Design the turning latch that keeps two battery packs in a drone. One finger must work it, with gloves on.

Datum: the pivot, on the rear end of a 12 mm wide upright wall. A pack stands on each side, flush with the wall's end, its near edge 6.5 mm from the pivot's centre line. Locked, the latch covers both packs. Turned 90 degrees, it lets both slide out.

- Pivot: shoulder screw, 5 mm diameter, 8 mm under a head 9 mm across and 3.5 mm high.
- Spring under that head: 8.5 mm across, 25 N at 2 mm high, solid at 1 mm.
- Wall face: four ridges on the horizontal and vertical axes, 0.6 mm high and 1.6 mm wide, from 3 to 6 mm radius.
- Stop pin: 2 mm diameter, 5.5 mm from the pivot at 45 degrees, 2.5 mm proud.

It works outdoors and wet. We build 60 a year.

At 60 a year, a part with notches, a curved groove and finger grips suits sintered PA12. It needs no tool, and nylon slides well over the ridges.

The bar is 46 × 12 mm. Across the wall it covers 16.5 mm of each pack. Upright, it is no wider than the wall, so the packs pass with 0.5 mm on each side.

The middle is 7.5 mm thick, with a 5.3 mm pivot hole. A recess 9.5 mm wide and 1.5 mm deep gives the spring its 2 mm under the screw head. Riding over a ridge lifts the latch 0.6 mm and leaves the spring at 1.4 mm, still short of solid.

Underneath, notches match the ridges. A groove 2.3 mm wide ends on the stop pin at both positions. It is 3 mm deep, so the pin stays 1.9 mm engaged when the latch lifts.

Both ends stand 4 mm higher as finger grips. The screw head sits between them.

The part in OpenSCAD (millimetres):

```openscad
// Battery latch. It rides up over the detents against its spring; a peg in a curved groove stops it locked and open.

$fn = 96;
eps = 0.01;

WAVE_H = 0.5;  // gap from the latch's middle up to the screw head
SPINE_W = 12;
LATCH_L = 46;
LATCH_T = 7.5;
LATCH_PIVOT = 5;
LATCH_TURN = 90;
LATCH_SPRING = [8.5, 2];
DETENT_H = 0.6;
DETENT_W = 1.6;
STOP_PEG = 2;
STOP_PEG_R = 5.5;
STOP_PEG_PROUD = 2.5;
WINDOW_PLAY = 0.3;

// An upright hole on the pivot.
module post(z0, z1, d) {
    translate([0, 0, z0]) cylinder(d = d, h = z1 - z0);
}

// A pocket between two values on each axis.
module block(xs, ys, zs) {
    translate([xs[0], ys[0], zs[0]])
        cube([xs[1] - xs[0], ys[1] - ys[0], zs[1] - zs[0]]);
}

// A rounded rectangle with its top edge rounded over.
module pad(width, height, radius, thick, top) {
    hull()
        for (x = [-1, 1], y = [-1, 1])
            translate([x * (width / 2 - radius), y * (height / 2 - radius), 0])
                rotate_extrude()
                    hull() {
                        square([radius, thick - top]);
                        square([radius - top, thick]);
                        translate([radius - top, thick - top]) circle(top);
                    }
}

// Four notches round the latch's pivot, in two opposite pairs.
module detents(outer) {
    for (k = [0, 1])
        rotate([0, 0, LATCH_TURN * k])
            rotate([90, 0, 90])
                linear_extrude(2 * outer, center = true)
                    polygon([
                        [-DETENT_W / 2, -eps], [DETENT_W / 2, -eps],
                        [DETENT_W / 2, 0], [0, DETENT_H], [-DETENT_W / 2, 0]
                    ]);
}

// Points along an arc, without its last one.
function arc(centre, r, from, to, n = 48) = [
    for (i = [0 : n - 1])
        let (a = from + (to - from) * i / n)
            centre + r * [cos(a), sin(a)]
];

// A curved slot with round ends, from -half to half degrees.
module slot_arc(r, half, width) {
    w = width / 2;
    polygon(concat(
        arc([0, 0], r + w, -half, half),
        arc(r * [cos(half), sin(half)], w, half, half + 180),
        arc([0, 0], r - w, half, -half),
        arc(r * [cos(half), -sin(half)], w, 180 - half, 360 - half)
    ));
}

play = WINDOW_PLAY / 2 / STOP_PEG_R * 180 / PI;

difference() {
    pad(LATCH_L, SPINE_W, 4, LATCH_T + 4, 2);
    block([-6.5, 6.5], [-SPINE_W, SPINE_W], [LATCH_T, LATCH_T + 4 + eps]);
    post(-eps, LATCH_T + eps, LATCH_PIVOT + 0.3);
    post(LATCH_T + WAVE_H - LATCH_SPRING[1], LATCH_T + eps, LATCH_SPRING[0] + 1);
    detents(SPINE_W / 2 + 0.5);
    translate([0, 0, -eps])
        linear_extrude(STOP_PEG_PROUD + 0.5 + eps)
            slot_arc(STOP_PEG_R, LATCH_TURN / 2 - play, STOP_PEG + WINDOW_PLAY);
}
```
